Design the cover that closes the body of a baked vacuum valve and carries its actuator on a tube. The datum is the joint face on the body; distances run toward the actuator.

- Body: eight M6 threads on a 42 mm circle, for screws with 10 mm heads.
- A bellows cup stands 9 mm above the datum, 28.95 mm across. Its rim, 31.95 mm across, lies flush with the datum. The bonnet must press on that rim, not on the cup's end, and the cup centres it.
- A guide bush, 15.04 mm by 8 mm with a collar 17.8 by 1.5 mm, goes in from the body side. The cup must then keep it in.
- The actuator's tube, 28 mm outside and 24 mm inside, joins the far side on the same axis.
- The tube pulls with up to 3.5 kN. The bush must line up with a second one about 113 mm away.
- The body bakes at 450 °C. The bonnet is outside the vacuum.
- 500 a year.

Everything here is round and on one axis, so the bonnet is turned from 316L bar and then drilled.

A 29 mm pocket, 9.1 mm deep, takes the cup. The extra 0.1 mm makes sure that the flat face presses the rim before the cup touches bottom. The next step, 18 mm across and 1.5 mm deep, holds the bush's collar, which the cup then shuts in. The 15 mm bore behind it gives 0.04 mm of press.

On the far side a 23.8 mm hub, 6 mm tall, locates the tube, and a 1 mm raised land gives the weld an edge. The bush bore, the pocket and the joint face are finished in one setting after that weld. The actuator's seat at the tube's far end is also cut after welding, true to the bush bore, so distortion does not tilt the stem.

The flange is 53 mm across because eight 10 mm heads on 42 mm reach 52 mm. It is 12 mm thick. The shortest way through, 3.1 mm from the pocket's corner to the foot of the land, carries 3,500 / (π × 30 × 3.1) = 12 MPa in shear. Bending loads it more: the middle of the tube's wall pulls 2 mm further in, which gives 6 × 3,500 × 2 / (π × 30 × 3.1²) = 46 MPa. Annealed 316L still yields only at about 100 MPa at 450 °C, so it holds.

The part in build123d (millimetres):

```python
"""Bonnet. The guide bush goes in from the open front, where the bellows flange then shuts its collar in. The hub locates the standoff tube."""

from math import cos, radians, sin
from build123d import *

EDGE = 0.3
M6_CLEAR = 6.4
FLANGE_D = 53
BONNET_T = 12
WELD_LIP = 1
BONNET_SCREWS, BONNET_CIRCLE = 8, 42
TUBE_D = 28
BONNET_L = 19
TUBE_BORE = 24
CUP_D = 29
CUP_L = 9
BUSH_D = 15
BUSH_COLLAR_D = 18
BUSH_COLLAR = 1.5
CUP_SEAT = CUP_L + 0.1
COLLAR_SEAT = CUP_SEAT + BUSH_COLLAR


def circle(diameter, count, start=0):
    """Evenly spaced places on a bolt circle."""
    turns = [radians(start + 360 * k / count) for k in range(count)]
    return [(diameter / 2 * cos(a), diameter / 2 * sin(a)) for a in turns]


BONNET_PLACES = circle(BONNET_CIRCLE, BONNET_SCREWS, 180 / BONNET_SCREWS)
CUT = Mode.SUBTRACT


def turn(*corners, mode=Mode.ADD):
    """Revolves an outline of (diameter, z) corners about Z."""
    with BuildSketch(Plane.XZ) as half:
        Polygon(*[(d / 2, z) for d, z in corners], align=None)
    revolve(half.sketch, Axis.Z, mode=mode)


def rounds(d, start, end, places=((0, 0),), plane=Plane.XY, mode=Mode.ADD, taper=0):
    """A round boss at each place, from start to end along the plane's normal."""
    with BuildSketch(plane.offset(start)) as circles:
        with Locations(*places):
            Circle(d / 2)
    extrude(circles.sketch, end - start, mode=mode, taper=taper)


def holes(d, start, end, places=((0, 0),), plane=Plane.XY):
    rounds(d, start, end, places, plane, CUT)


def rims(piece, *corners):
    """The round edges about Z at these (diameter, z) corners."""
    return [e for e in piece.edges().filter_by(GeomType.CIRCLE) for d, z in corners
            if abs(2 * e.radius - d) < 0.11 and (e.arc_center - Vector(0, 0, z)).length < 0.01]


hub, shoulder = TUBE_BORE - 0.2, BONNET_T + WELD_LIP
with BuildPart() as bonnet:
    turn((CUP_D, 0), (FLANGE_D, 0), (FLANGE_D, BONNET_T), (TUBE_D + 3, BONNET_T), (TUBE_D + 1, shoulder), (hub, shoulder), (hub, BONNET_L),
         (BUSH_D, BONNET_L), (BUSH_D, COLLAR_SEAT), (BUSH_COLLAR_D, COLLAR_SEAT), (BUSH_COLLAR_D, CUP_SEAT), (CUP_D, CUP_SEAT))
    chamfer(rims(bonnet, (FLANGE_D, 0), (FLANGE_D, BONNET_T), (CUP_D, 0), (BUSH_D, COLLAR_SEAT), (hub, BONNET_L)), EDGE)
    holes(M6_CLEAR, 0, BONNET_T, BONNET_PLACES)

result = bonnet.part
```
